- Outer cover at the top or bottom of a hand-held, air-driven ball. It clamps the ends of four fabric hinges onto a square block.
- Datum: centre of the face toward the fabric.
- The block's face is 27 mm square. Two plies of 0.3 mm fabric lie between.
- Four M2 × 10 screws, head 3.8 mm across and 1.3 mm high, stand on a 13 mm square. Their threads in the block run from 5.0 to 9.5 mm below the datum; at least 3 mm must engage, and no tip may come through.
- Each screw clamps with 100 N.
- Moving plates on all four sides come no nearer than 15 mm to the centre.
- The palm rests on the outside, so no screw may stand proud. Dry room.
- 20 a year, no moulding tools.

The plate has to spread four screws' clamp over fabric and stay smooth under a palm. It is filament-printed in PLA with its outer face on the bed; twenty a year justify no mould.

It matches the block at 27 mm square, which leaves 1.5 mm to the nearest moving plate. Thickness is 4 mm. Recesses 4.8 mm wide and 2 mm deep sink the 1.3 mm heads by 0.7 mm and leave 2 mm of plastic under them. That seat height puts the screw tips 8 mm below the datum: 3 mm of thread engages and the tips stay inside.

Holes are 2.4 mm, so a head bears on 6.8 mm² and presses with 15 MPa. Corners are rounded to 1 mm, the outer edge has a 0.3 mm chamfer, and each recess has a small lead-in.

CAD program (FreeCAD, mm):

```python
"""Hub plate."""

import FreeCAD as App
import Part
from FreeCAD import Vector

PLATE_T = 4
CORNER_R = 1
BED_CHAMFER = 0.3
HUB_W = 27
SCREW_PITCH = 13
HOLE_D, RECESS_D, RECESS_DEPTH, LEAD_IN = 2.4, 4.8, 2, 0.3
HUB_HOLES = [(x * SCREW_PITCH / 2, y * SCREW_PITCH / 2) for x in (-1, 1) for y in (-1, 1)]
length = HUB_W
width = HUB_W
holes = HUB_HOLES

part = Part.makeBox(length, width, PLATE_T, Vector(-length / 2, -width / 2, 0))
part = part.makeFillet(CORNER_R, [e for e in part.Edges if e.BoundBox.ZLength > PLATE_T / 2])
part = part.makeChamfer(BED_CHAMFER, [e for e in part.Edges if e.CenterOfMass.z > PLATE_T - 0.01])

for x, y in holes:
    part = part.cut(Part.makeCylinder(HOLE_D / 2, PLATE_T, Vector(x, y, 0)))
    part = part.cut(Part.makeCylinder(RECESS_D / 2, RECESS_DEPTH, Vector(x, y, PLATE_T - RECESS_DEPTH)))
    part = part.cut(Part.makeCone(RECESS_D / 2, RECESS_D / 2 + LEAD_IN, LEAD_IN, Vector(x, y, PLATE_T - LEAD_IN)))

result = part
Part.show(result)
```
